- Carries a brushless motor's rotor and drives the first gear of a gearhead.
- Datum: rear face of the rear bearing; distances run toward the gear.
- Rear bearing: bore 8, at 0 to 7 mm. Front bearing: bore 12, at 27.5 to 35.5 mm; it takes the thrust.
- Rotor core: bore 11, at 8 to 21 mm, pushed on from the rear.
- Sensor magnet's holder: bore 5, 3 mm deep, against the rear bearing.
- Driven gear: 70 teeth, normal module 0.5, 15° left-handed, profile shift −0.35, 6 mm wide from 47.5 mm, centre distance 21.48 mm. It turns at 13/70 of this shaft's speed.
- The toothed end must pass through an 8.5 mm hole at assembly.
- Torque 0.70 N·m peak, up to 4,000 r/min.
- If the robot's wheel skids, 3.9 N·m reach this shaft.
- Annual need: 6,000.

Thirteen teeth on such a small circle leave no room for a bore, so the pinion is cut on the shaft itself. A profile shift of +0.35 counters undercut at the roots. The tips then measure 8.1 mm and pass the 8.5 mm hole.

The shaft behind the teeth can be no thicker than their roots where the hob runs out. I let it swell from 5.8 to 9 mm on a 20 mm radius. At peak the gear pushes with about 222 N. Three millimetres behind the teeth that gives 222 × 6.5 / 24 = 60 MPa in bending, and about 340 MPa in a skid.

The material is 16MnCr5: turned from both ends, hobbed, with pinion and neck case-hardened and the bearing seats ground.

A 15 mm collar separates core and front bearing and passes the forward thrust to that bearing. The core's seat is knurled for grip. A 2.5 mm stub at the rear centres the magnet holder.

CAD program (build123d, mm):

```python
"""Rotor shaft. Z runs toward the gear from the end of the stub, 2.5 mm behind the rear bearing's rear face. The core's seat is knurled. Pinion and neck are hardened; the neck bears 60 MPa at peak torque and 340 when the tyre skids."""

from math import acos, atan, cos, degrees, hypot, pi, radians, sin, tan
from build123d import *

LEAD_IN = 0.5  # by which the front bearing's seat runs on past the bearing
SEAT_OVER = 0.008
PRESS = 0.002  # of the diameter: hubs on their shafts
BEARINGS = {"608": (8, 22, 7), "6001": (12, 28, 8), "626": (6, 19, 6), "625": (5, 16, 5), "6900": (10, 22, 6), "6804": (20, 32, 7), "3206": (30, 62, 23.8)}
SHEET, SQUARE_SHEETS, END_SHEETS = 0.5, 20, 2
BAND = SQUARE_SHEETS * SHEET
SPIGOT_L = END_SHEETS * SHEET
STACK = BAND + 2 * SPIGOT_L
MOTOR_GAP, REAR_L, FRONT_L = 36, 22, 18.5
REAR_FLOOR = 11.8
FRONT_BEARING_Z = 8.5
WAVE_H = 1.2
CORE_L = STACK + 1
CORE_BORE = 11
HOLDER_BORE = 5
STUB_L = 2.5
GLUE_GAP = 0.05
NECK_D, NECK_R, SHANK_D, SHANK_R = 5.8, 20, 9, 1  # the neck swells from the teeth's root to the shank, clear of the hob
PRESSURE_ANGLE, SHIFT, BACKLASH, TOOTH_LEAD = 20, 0.35, 0.04, 0.5
MODULE_1 = 0.5
HELIX = 15
PINION_1 = 13
PINION_1_W = 7
GEAR_1_W = 6
PLATE_SEAT = 8.5
Z_REAR = MOTOR_GAP / 2
Z_BAND = Z_REAR + REAR_L
Z_STACK = Z_BAND - SPIGOT_L
Z_FRONT = Z_BAND + BAND
Z_CASE = Z_FRONT + FRONT_L
Z_PLATE = Z_CASE + PLATE_SEAT
Z_REAR_BEARING = Z_REAR + REAR_FLOOR + WAVE_H
Z_FRONT_BEARING = Z_FRONT + FRONT_BEARING_Z
Z_ROTOR = Z_REAR_BEARING - STUB_L
Z_GEAR_1 = Z_PLATE + 1.5
Z_PINION_1 = Z_GEAR_1 - (PINION_1_W - GEAR_1_W) / 2


def outline(corners, plane=Plane.XY):
    """A closed outline; a corner's third number rounds it."""
    with BuildSketch(plane) as sketch:
        Polygon(*[c[:2] for c in corners], align=None)
        for c in corners:
            if len(c) > 2:
                fillet(sketch.vertices().sort_by_distance((c[0], c[1], 0))[0], c[2])
    return sketch.sketch


def section(*corners):
    """The half section (radius, z) of a round piece."""
    return outline(corners, Plane.XZ)


def level(z):
    return Plane.XY.offset(z)


def shaft_corners(steps, edge=0.3):
    """(radius, z) along a stepped shaft of (diameter, end, [chamfer], [its angle]); each outer corner is chamfered."""
    corners, start = [], 0
    for k, (d, end, *own) in enumerate(steps):
        before, after = steps[k - 1][0] if k else 0, steps[k + 1][0] if k + 1 < len(steps) else 0
        for other, z, way in ((before, start, 1), (after, end, -1)):
            c = min(own[0] if own else edge, max(d - other, 0) / 2)
            long = c / tan(radians(own[1])) if len(own) > 1 else c
            corners += [(d / 2 - c, z), (d / 2, z + way * long)][::way] if c > 0.05 else [(d / 2, z)]
        start = end
    return [c for k, c in enumerate(corners) if not k or hypot(c[0] - corners[k - 1][0], c[1] - corners[k - 1][1]) > 1e-6]


def shaft_section(steps):
    return section((0, 0), *shaft_corners(steps), (0, steps[-1][1]))


def pitch_radius(module, teeth, helix=0):
    return module * teeth / 2 / cos(radians(helix))


def tip_diameter(module, teeth, shift, helix=0):
    return 2 * (pitch_radius(module, teeth, helix) + module * (1 + shift))


def twist(teeth, helix, width):
    """Degrees through which first-stage teeth wind over a width."""
    return degrees(width * tan(radians(helix)) / pitch_radius(MODULE_1, teeth, helix))


def gear_outline(module, teeth, shift, z, helix=0):
    """Involute teeth, the first on +X."""
    pitch, angle = pitch_radius(module, teeth, helix), atan(tan(radians(PRESSURE_ANGLE)) / cos(radians(helix)))
    base, tip, root = pitch * cos(angle), pitch + module * (1 + shift), pitch - module * (1.25 - shift)
    thick = (pi / 2 + 2 * shift * tan(radians(PRESSURE_ANGLE))) / teeth - BACKLASH / 2 / pitch + tan(angle) - angle
    foot = max(base, root)
    flank = [(r, thick - tan(acos(base / r)) + acos(base / r)) for r in (foot, (foot + tip) / 2, tip)]
    near, far = flank[0][1], 2 * pi / teeth - flank[0][1]

    def at(r, a):
        return (r * cos(a), r * sin(a))

    with BuildLine() as tooth:
        ThreePointArc(*[at(r, -a) for r, a in flank])
        Line(at(tip, -flank[2][1]), at(tip, flank[2][1]))
        ThreePointArc(*[at(r, a) for r, a in reversed(flank)])
        Polyline(at(foot, near), *([at(root, near), at(root, far)] if root < foot else []), at(foot, far))
    with BuildSketch(level(z)) as sketch:
        add(Face(Wire([edge.rotate(Axis.Z, 360 * k / teeth) for k in range(teeth) for edge in tooth.edges()])))
    return sketch.sketch


PINION_1_D = tip_diameter(MODULE_1, PINION_1, SHIFT, HELIX)
PINION_1_AT = Z_PINION_1 - Z_ROTOR
ROTOR_L = PINION_1_AT + PINION_1_W
SHANK_AT = Z_FRONT_BEARING + BEARINGS["6001"][2] + LEAD_IN - Z_ROTOR
ROTOR_STEPS = [(HOLDER_BORE - GLUE_GAP, STUB_L), (BEARINGS["608"][0] + SEAT_OVER, STUB_L + BEARINGS["608"][2]), (CORE_BORE * (1 + PRESS), Z_STACK + CORE_L - Z_ROTOR),
               (15, Z_FRONT_BEARING - Z_ROTOR), (BEARINGS["6001"][0] + SEAT_OVER, SHANK_AT), (SHANK_D, PINION_1_AT, 0)]


def tooth_lead(d, z, way):
    """What the chamfer takes off the ends of teeth that slide into mesh."""
    return section((d / 2 - TOOTH_LEAD - 1, z - way), (d / 2 + 1, z - way), (d / 2 + 1, z + way * (TOOTH_LEAD + 1)))


with BuildPart() as shaft:
    revolve(shaft_section(ROTOR_STEPS), axis=Axis.Z)
    fillet(shaft.edges().filter_by(GeomType.CIRCLE).sort_by_distance((SHANK_D / 2, 0, SHANK_AT))[0], SHANK_R)
    with BuildSketch(Plane.XZ):
        with Locations((NECK_D / 2 + NECK_R, PINION_1_AT)):
            Circle(NECK_R)
    revolve(axis=Axis.Z, mode=Mode.SUBTRACT)
    add(Solid.extrude_linear_with_rotation(gear_outline(MODULE_1, PINION_1, SHIFT, PINION_1_AT, HELIX).face(), (0, 0, PINION_1_AT), (0, 0, PINION_1_W), twist(PINION_1, HELIX, PINION_1_W)))
    revolve(tooth_lead(PINION_1_D, ROTOR_L, -1), axis=Axis.Z, mode=Mode.SUBTRACT)

result = shaft.part
```
